- Needed: 60 a year, to close the outer end of a drone's right wing and carry its navigation light.
- Datum: the panel's end, with y aft of the leading edge there.
- Panel end: 206 mm chord, 27 mm thick, 2% camber, 0.5 mm skins. The panel tapers evenly to it from a root 1620 mm inboard, with 400 mm chord, 52 mm thick and its leading edge 80 mm further forward. The foam inside stops 8.1 mm short of the end.
- The light is a 36 × 11 mm board under a 46 × 17 mm lens. It sits 38 mm outboard at y 100 and faces outward and 30° down. Its two wires arrive inside the wing.
- The closed wing must equalise its pressure as the drone climbs.
- Air load about 5 N, plus knocks in handling. Rain and sun, -10 to 50 °C.

Only 5 N act here, so shape and weight decide. A hollow, doubly curved cap with odd holes is cheapest as printed PA12 at this volume, painted against the sun.

An 8 mm lip slides inside the skins and gives the glue a land, just short of the foam. The leading corner is rounded, which also survives knocks better than a sharp corner.

The light's direction sets the end: I cut the tip with a flat face that leans 30° and looks outward and down, so board and lens bed on a plane. The walls are 1.2 mm, and the hollow runs on to a 2 mm wall behind the flat face. Stopped square 23 mm out, it would leave about 15 mm of solid nylon behind the lens: some 50 g, three quarters of a 70 g tip, that carries nothing. With the hollow following the slope, the tip weighs about 33 g, and the wires need only a 10 mm hole in the wall.

For breathing, a 3 mm hole leads from the hollow to a small raised boss on the same face, 47 mm aft of the light.

The model, in CadQuery:

```python
"""Right wing tip. The origin is at the wing panel's root, on its chord plane, with z up: the panel's end lies at x = -1620, and its leading edge there at y = 80."""

import math
import cadquery as cq

SKIN = 0.5
WALL = 1.2  # printed fairings
BOND = 0.12
LIP = 8  # spigot of a tip or cap inside the skins
CHORD = 400
OUTER = (1620, (0, 80), (CHORD, 206), (52, 27), 0.02)  # span, le, chord, thick, camber
TIP_SPAN = 38
TIP_BEVEL = 30
TIP_LIGHT_Y = 180
TIP_VENT = 47
TIP_WALL = 2  # behind the light's face


def spline(points):
    return cq.Edge.makeSpline([cq.Vector(*p) for p in points], parameters=steps(0, 1, len(points) - 1))


def steps(a, b, count):
    return [a + (b - a) * k / count for k in range(count + 1)]


def solve(f, a, b):
    rising = f(b) > f(a)
    for _ in range(40):
        a, b = (a, (a + b) / 2) if (f((a + b) / 2) > 0) == rising else ((a + b) / 2, b)
    return a


def station(panel, x):
    """The panel's section at x: its le, chord, thick and camber."""
    span, *sizes, camber = panel
    return (*(a + (b - a) * x / span for a, b in sizes), camber)


def foil_point(foil, u, side, inset=0.0):
    """(y, z) on the upper (side 1) or lower surface of a four-digit section, at u squared of its chord, moved inward by inset."""
    le, chord, thick, camber = foil

    def on(u):
        s = u * u
        half = 5 * thick * (0.2969 * u - 0.126 * s - 0.3516 * s**2 + 0.2843 * s**3 - 0.1036 * s**4) + 0.4 * s
        return le + s * chord, side * half + 4.9 * camber * chord * s * (1 - s) * (1 - 0.4 * s)

    (y, z), (y0, z0), (y1, z1) = on(u), on(u - 1e-5), on(u + 1e-5)
    k = side * inset / math.hypot(y1 - y0, z1 - z0)
    return y + k * (z1 - z0), z - k * (y1 - y0)


def foil_u(foil, y, side, inset=0.0):
    return solve(lambda u: foil_point(foil, u, side, inset)[0] - y, 0, 1.2)


def foil_wire(foil, x, inset=0.0, end=None):
    """The whole section at x, cut off square at y = end."""
    last = {side: foil_u(foil, end, side, inset) if end else 1 for side in (1, -1)}
    upper, lower = ([(x, *foil_point(foil, u, side, inset)) for u in steps(0, last[side], 18)] for side in (1, -1))
    back = cq.Edge.makeLine(cq.Vector(*lower[-1]), cq.Vector(*upper[-1]))
    return cq.Wire.assembleEdges([spline(upper[::-1]), spline(lower), back])


def thin_end(foil, inset, least=2.0):
    """Where the room inside a section has narrowed to least."""
    u = solve(lambda u: foil_point(foil, u, 1, inset)[1] - foil_point(foil, u, -1, inset)[1] - least, 0.6, 1)
    le, chord, _, _ = foil
    return le + u * u * chord


def panel_body(panel, x0, x1, inset):
    foils = [(x, station(panel, x)) for x in (x0, x1)]
    return cq.Solid.makeLoft([foil_wire(foil, x, inset, thin_end(foil, inset)) for x, foil in foils], True)


def room_wire(foil, x, wall, end=None):
    """The section of the room inside a printed wall."""
    le, chord, thick, camber = foil
    room_chord = chord - 1.6 * wall - (wall + 0.2) * chord / thick
    return foil_wire((le + 1.6 * wall, room_chord, thick - 2 * wall, camber * chord / room_chord), x, 0, end)


def panel_room(panel, x0, x1, wall, end=None):
    return cq.Solid.makeLoft([room_wire(station(panel, x), x, wall, end) for x in (x0, x1)], True)


def tip_cap(panel, length, corner, closing, hollow, within):
    """A hollow tip beyond a panel: its leading corner is round, it thins by closing, and its lip goes inside the skins."""
    span = panel[0]
    foils = []
    for angle in steps(0, math.radians(84), 6):
        x = span + length * math.sin(angle) / math.sin(math.radians(84))
        le, chord, thick, camber = station(panel, x)
        lost = 1 - math.cos(angle)
        foils.append((x, (le + corner * lost, chord - corner * lost, thick * (1 - closing * lost), camber)))
    room = [(span + 2, foils[0][1]), *foils[1:hollow]]
    inside = cq.Workplane(obj=cq.Solid.makeLoft([room_wire(foil, x, WALL) for x, foil in room], True)).intersect(within)
    lip_end = thin_end(station(panel, span), 3) - 3
    return (
        cq.Workplane(obj=cq.Solid.makeLoft([foil_wire(foil, x) for x, foil in foils]))
        .cut(inside)
        .union(panel_body(panel, span - LIP, span + 1, SKIN + BOND))
        .cut(panel_room(panel, span - LIP - 1, span + 3, 2.2, lip_end))
    )


bevel = math.radians(TIP_BEVEL)
TIP_FACE = cq.Plane(
    origin=(OUTER[0] + TIP_SPAN, TIP_LIGHT_Y, 4),
    xDir=(0, 1, 0),
    normal=(math.cos(bevel), 0, -math.sin(bevel)),
)


def make_left_wing_tip():
    within = cq.Workplane(TIP_FACE).workplane(offset=-60).rect(400, 100).extrude(60 - TIP_WALL)
    part = tip_cap(OUTER, TIP_SPAN + 10, 30, 0.1, hollow=6, within=within)  # hollow up to the face's wall
    part = part.cut(cq.Workplane(TIP_FACE).rect(400, 100).extrude(60))  # bevelled from below
    part = part.cut(cq.Workplane(TIP_FACE).workplane(offset=1).circle(10 / 2).extrude(-4))  # the light's wires
    vent = TIP_FACE.toWorldCoords((TIP_VENT, -1, 0))
    part = part.union(cq.Solid.makeCone(12 / 2, 9 / 2, 4, vent - TIP_FACE.zDir, TIP_FACE.zDir))
    # the wing breathes here
    return part.cut(cq.Workplane("YZ", origin=(vent.x - 22, vent.y, vent.z)).circle(3 / 2).extrude(30))


result = make_left_wing_tip().mirror("YZ")
```
